This link steers a locker door as it swings open. One end turns on a fixed post, the other on a pin in the door, 110.3 mm apart between centres.

Plastic bushes are pressed into it: at the post 12 mm outside diameter with an 18 mm flange below, at the door 7 mm with an 11 mm flange above. Both want H7 holes. Heights from the shelf: the link may slide over a plastic arc whose face is at 4 mm, and the door's carrier plate begins at 10 mm; the 11 mm flange takes 1 mm of that.

If someone leans on the open door, a neighbouring link normally carries it; to be safe, assume 100 N down on the pin end with only the post supporting this link. It lives in a slot that fingers and damp cloths can reach. 1,600 a year.

Bending out of its plane decides this link, and the height is scarce: 5 mm is all that fits between the arc and the bush's flange. So strength has to come from width and material.

Leaned on, the root sees 100 × 110.3 = 11 N m. I make it 26 mm wide there; less the 12 mm hole, 14 × 5 mm remains, which gives about 189 MPa. S235 would be left with little reserve, so I use S355.

The moment falls to nothing at the pin, so the link tapers to 16 mm, which still leaves 4.5 mm beside the 7 mm hole. Both ends are round, with no corners to catch fingers.

It is flat, so laser cutting makes the outline; only the two bush seats are reamed, since a laser-cut hole is too rough for a press fit. The laser leaves the cut edges sharp where fingers and cloths reach. So I have the link tumbled before reaming, until its edges are blunted by about 0.3 mm; the powder also holds better on them then. It is powder coated with the seats masked.

The model, in CadQuery:

```python
"""Guide link. The post's axis is x = y = 0, and the pin lies along +x; z = 0 is the underside, 4 mm above the shelf."""

import math
import cadquery as cq

GUIDE_PIVOT = (161, -120)
GUIDE_PIN = (92, -206)
GUIDE_L = math.dist(GUIDE_PIVOT, GUIDE_PIN)
LINK_T = 5
LINK_W = 16
LINK_ROOT = 26
PIN_D = 5
ROOT_D = 10

length = GUIDE_L

slope = math.asin((LINK_ROOT - LINK_W) / 2 / length)
edge = [(x + d / 2 * math.sin(slope), d / 2 * math.cos(slope)) for x, d in ((length, LINK_W), (0, LINK_ROOT))]
(pin_x, pin_y), (root_x, root_y) = edge

link = (
    cq.Workplane("XY")
    .moveTo(root_x, root_y)
    .lineTo(pin_x, pin_y)
    .threePointArc((length + LINK_W / 2, 0), (pin_x, -pin_y))
    .lineTo(root_x, -root_y)
    .threePointArc((-LINK_ROOT / 2, 0), (root_x, root_y))
    .close()
    .extrude(LINK_T)  # drawn square; tumbling blunts the edges by about 0.3 before the seats are reamed
    .faces(">Z").workplane(origin=(length, 0, LINK_T))
    .hole(PIN_D + 2)  # bush, H7
    .faces(">Z").workplane(origin=(0, 0, LINK_T))
    .hole(ROOT_D + 2)  # bush, H7
)

result = link
```
